This piece leads 63 A from a wire clamp to a switching contact. 300,000 are needed a year.

Datum: centre of the pole, Y outward along the current.

- Contact tip: a disc 6 mm across and 0.8 mm high, brazed under the inner end at Y 9.8.
- The opposite strip lies mirrored about Y 0. Keep at least 10 mm between the two.
- Moulded base: a slot 8.2 wide and 3.1 high from Y 13.9 to 16.4, then 9.1 wide and 3 high to Y 18.4. Along the middle of its floor, from end to end, a groove 6.4 wide and 1 deep lets the tip through. The piece goes in from outside and must sit tight.
- Wire clamp: a steel loop, 6.4 wide inside, round the outer end from Y 19.1 to 27.1. Its M5 screw stands on the strip at Y 23.1. At 2 N m it presses the strip on the wire with about 2 kN.
- A cover closes the space at Y 28.9.

The arc burns at the tip; the air is that of a closed cabinet.

A flat strip is enough, because clamp and contact lie in one line. I blank it from 3 mm ETP copper in one stroke, braze the tip on, and silver it afterwards so that the heat doesn't spoil the plating.

The inner part is 8 mm wide, 24 mm². The tongue is 6 mm wide to pass through the clamp with 0.2 mm a side. That is the smallest section: 63 / 18 = 3.5 A/mm², next to a wire that takes heat away. Screw and wire squeeze the tongue from both faces, so it carries the 2 kN mainly in compression.

Between them is a shoulder, 9.2 mm wide. It is pressed into the 9.1 mm slot and stops against the narrower one at Y 16.4. The nose starts at Y 6, which leaves 12 mm to the opposite strip. Its corners have a 1.5 mm radius, and the tongue's end 2 mm.

CAD program (FreeCAD, mm):

```python
"""Fixed contact."""

import FreeCAD as App
import Part
from FreeCAD import Vector

COPPER_W = 8
STRIP_T = 3
STRIP_Y, SHOULDER_W, TONGUE_W = (6, 16.4, 18.8, 26.5), 9.2, 6  # nose, shoulder, tongue, end


def strip_outline():
    """Corners of the fixed contact, each with its radius."""
    nose, shoulder, tongue, end = STRIP_Y
    right = [(COPPER_W / 2, nose, 1.5), (COPPER_W / 2, shoulder, 0), (SHOULDER_W / 2, shoulder, 0), (SHOULDER_W / 2, tongue, 0.5), (TONGUE_W / 2, tongue, 0.4), (TONGUE_W / 2, end, 2)]
    return right + [(-x, y, r) for x, y, r in reversed(right)]


points = [Vector(x, y, 0) for x, y, r in strip_outline()]
blank = Part.Face(Part.makePolygon(points + points[:1]))
strip = blank.extrude(Vector(0, 0, STRIP_T))
for x, y, r in strip_outline():
    if r:
        middle = Vector(x, y, STRIP_T / 2)
        corner = [e for e in strip.Edges if e.CenterOfMass.distanceToPoint(middle) < 0.01]
        strip = strip.makeFillet(r, corner)

result = strip
Part.show(result)
```
